A player sets a table tennis robot from a small box at the table's side. This part is the box's top and carries the controls.

- It closes a base of 160 x 90 mm with 9 mm corners. Screws of 2.9 mm come up from the base at (±70, ±35) from the centre.
- Circuit board: 104 x 62 mm, 1.6 mm thick, centred at (-10, 0), with holes at ±47 and ±26 from its own centre. It hangs from this part.
- Four potentiometers on the board, at x = -49, -23, 3 and 29, y = -12. Bodies 10 mm high, M7 bushes 5 mm long with 2 mm nuts, 15 mm knobs, 300° of turn.
- Power switch: cut-out 19.2 x 13 mm, panel 0.8 to 2.5 mm, to the right of the knobs.
- Settings must be readable and repeatable.
- Loads: finger pressure, and drops from table height.
- 15,000 a year.

The lid is both panel and chassis, so its wall has to suit the bought controls. I mould it in ABS, which takes knocks, with a 2.2 mm wall. That is inside the switch's range, and with the 2 mm nut it uses 4.2 of the bushes' 5 mm.

The lid is 14 mm high. Four bosses drop 10 mm from the ceiling to the board, exactly the potentiometers' height, so nuts and board screws don't pull against each other. Four more at the corners reach the seam for the case screws. All are 5.8 mm across at their ends, with cored holes for 2.9 mm screws.

The bushes pass 7.3 mm holes. Round each, eleven ticks, 30° apart and 0.3 mm deep, mark the 300° of turn. They begin about 9 mm from the centre, outside the 7.5 mm radius of the knob, and end at 12.1 mm, so neighbouring scales stay apart at 26 mm pitch. Moulded ticks can't wear off like print. But they show only how far a knob is turned. Without names, nothing would say which of the four like knobs sets the upper wheel, the lower wheel, the feed or the swing, and the settings couldn't be read. So each dial's name is moulded in above its scale, in capitals 4 mm high and 0.3 mm deep, centred at y = 4. In one line the two wheels' names would each be over 30 mm long and overlap at 26 mm pitch, so WHEEL stands at y = 4 and UPPER or LOWER above it at y = 10; each word is about 20 mm wide. The switch snaps in at (60, -12), with its long side across the box.

The model, in CadQuery:

```python
"""Control lid, about the box's centre; heights are from the surface that the box stands on."""

from math import radians, tan
import cadquery as cq

DRAFT = 0.6


def slope(depth, angle=DRAFT):
    return depth * tan(radians(angle))


def both(*spots):
    """The spots and their mirror images across the middle."""
    return [(s * u, v) for u, v in spots for s in (1, -1)]


PILOT = {2.2: 1.7, 2.9: 2.3, 3.5: 2.8}  # cored holes for tapping screws
HEAD_WALL = 2.2
CASE = (160, 90)
CASE_SEAM = 26
CASE_TOP = 40
CASE_SCREWS = [(70, 35), (70, -35)]
BOARD_AT = (-10, 0)
BOARD_T = 1.6
BOARD_HOLES = [(47, 26), (47, -26)]
DIALS = [(26 * k - 39, -12) for k in range(4)]  # upper wheel, lower wheel, feed, swing
DIAL_NAMES = [("WHEEL", "UPPER"), ("WHEEL", "LOWER"), ("FEED",), ("SWING",)]  # each from its lowest line up
SWITCH_AT = (60, -12)
BOARD_Z = CASE_TOP - HEAD_WALL - 10 - BOARD_T


def level(z, x=0, y=0):
    """Workplane (x, y) at a height; depth runs up."""
    return cq.Workplane("XY", origin=(x, y, z))


def cones(z, spots, d, depth, draft=DRAFT):
    """Round studs of diameter d at z; with draft they narrow on their way up."""
    cone = cq.Solid.makeCone(d / 2, d / 2 - slope(depth, draft), depth)
    return level(z).pushPoints(spots).eachpoint(lambda at: cone.moved(at), True)


def case_body(z, depth, inset=0.0):
    profile = cq.Sketch().rect(CASE[0] - 2 * inset, CASE[1] - 2 * inset).vertices().fillet(9 - inset)
    solid = level(z).placeSketch(profile).extrude(depth - inset, taper=DRAFT)
    return solid.faces(">Z").edges().fillet(3 - inset)


def on_board(spots):
    return [(BOARD_AT[0] + x, BOARD_AT[1] + y) for x, y in spots]


ceiling = CASE_TOP - HEAD_WALL
lid = case_body(CASE_SEAM, CASE_TOP - CASE_SEAM).cut(case_body(CASE_SEAM, CASE_TOP - CASE_SEAM, HEAD_WALL))

for spots, z in ((both(*CASE_SCREWS), CASE_SEAM), (on_board(both(*BOARD_HOLES)), BOARD_Z + BOARD_T)):
    depth = ceiling - z
    pilot, lead = PILOT[2.9] + slope(depth), 0.3
    lid = lid.union(cones(z, spots, 5.8, depth, -DRAFT))
    lid = lid.cut(cones(z, spots, pilot, depth))
    lid = lid.cut(cones(z, spots, pilot + 2 * lead, 1.5 * lead, 45))  # lead-in chamfer

lid = lid.cut(level(ceiling).pushPoints(on_board(DIALS)).circle(7.3 / 2).extrude(HEAD_WALL))
lid = lid.cut(level(ceiling, *SWITCH_AT).rect(13, 19.2).extrude(HEAD_WALL))  # rocker switch 19.2 x 13

for x, y in on_board(DIALS):  # ticks of the four scales
    lid = lid.cut(level(CASE_TOP, x, y).polarArray(10.6, -60, 300, 11).slot2D(3, 1).extrude(-0.3))

# the dials' names; a font size of 5.6 gives capitals 4 high
for (x, y), words in zip(on_board(DIALS), DIAL_NAMES):
    for k, word in enumerate(words):
        text = cq.Compound.makeText(word, 5.6, 0.3)
        middle = text.BoundingBox().center
        lid = lid.cut(text.translate(cq.Vector(x - middle.x, y + 16 + 6 * k - middle.y, CASE_TOP - 0.3)))

result = lid
```
